Each switch needs six of these, so 24,000 a year. The part grips a stranded copper core of 16 to 35 mm², up to about 10 mm thick, against the underside of a contact tail.

Measure heights from that underside, in mm. The tail is silvered copper, 12 wide and 3 thick. An M8 × 20 set screw stands on top of it. Turned from the front at 6 N m, the screw must draw your part upward, with about 6 / (0.2 × 0.008) = 3,750 N.

The part moves in a plastic pocket 18.2 wide and 16 long along the cable. The pocket's floor is 16 below the datum and its lid 23.5 above. The core comes in through a mouth 14.5 wide at the pocket's outer end, and the part must not slip out that way.

It is live, in a closed box that is hosed daily from outside.

The strands are pressed straight onto the tail, so the clamp needs strength more than conductivity. A hollow aluminium extrusion gives the window without machining: saw off 15 mm, drill and tap. Tin plating keeps bare aluminium away from the copper.

The window is 13 mm high, which is the tail's 3 mm plus a drop of 10 mm. Its V-shaped floor adds 3 mm in the middle, so a 10 mm core enters easily. The V gathers loose strands, and its flanks close right up to the tail's edges, so a 16 mm² core is gripped too.

The head is 10 mm thick and gives the M8 screw eight turns in the soft metal. At 29 mm high, plus the drop, the clamp uses 39 of the pocket's 39.5 mm.

It is 18 mm wide, so the 14.5 mm mouth holds it back. The side walls are 2.75 mm and carry 3,750 / (2 × 2.75 × 15), about 45 MPa of tension. The foot also bends, so the torque is to be tested on real cores.

The part in CadQuery (millimetres):

```python
"""Cable clamp. Its screw stands on the contact's tail and lifts it, so that the V gathers the strands under the tail. Z from the tail's underside."""

import cadquery as cq

CLAMP_W = 18
CLAMP_L = 15
CLAMP_FOOT = 6
CLAMP_HEAD = 10
CLAMP_R = 0.5
WINDOW_W = 12.5
WINDOW_H = 13
WINDOW_V = 3
CLAMP_SCREW = 8
TAIL_W = 12


def clamp_window():
    half, rim = WINDOW_W / 2, WINDOW_V * (WINDOW_W / TAIL_W - 1)
    return [(0, -WINDOW_V), (half, rim), (half, WINDOW_H), (-half, WINDOW_H), (-half, rim)]


window = cq.Workplane("XZ").polyline(clamp_window()).close().extrude(CLAMP_L, both=True)

result = (
    cq.Workplane("XY", origin=(0, 0, -CLAMP_FOOT))
    .box(CLAMP_W, CLAMP_L, CLAMP_FOOT + WINDOW_H + CLAMP_HEAD, centered=(True, True, False))
    .cut(window)
    .edges("|Y")
    .fillet(CLAMP_R)
    .faces(">Z")
    .workplane(origin=(0, 0, 0))
    .hole(CLAMP_SCREW, CLAMP_HEAD)  # M8
)
```
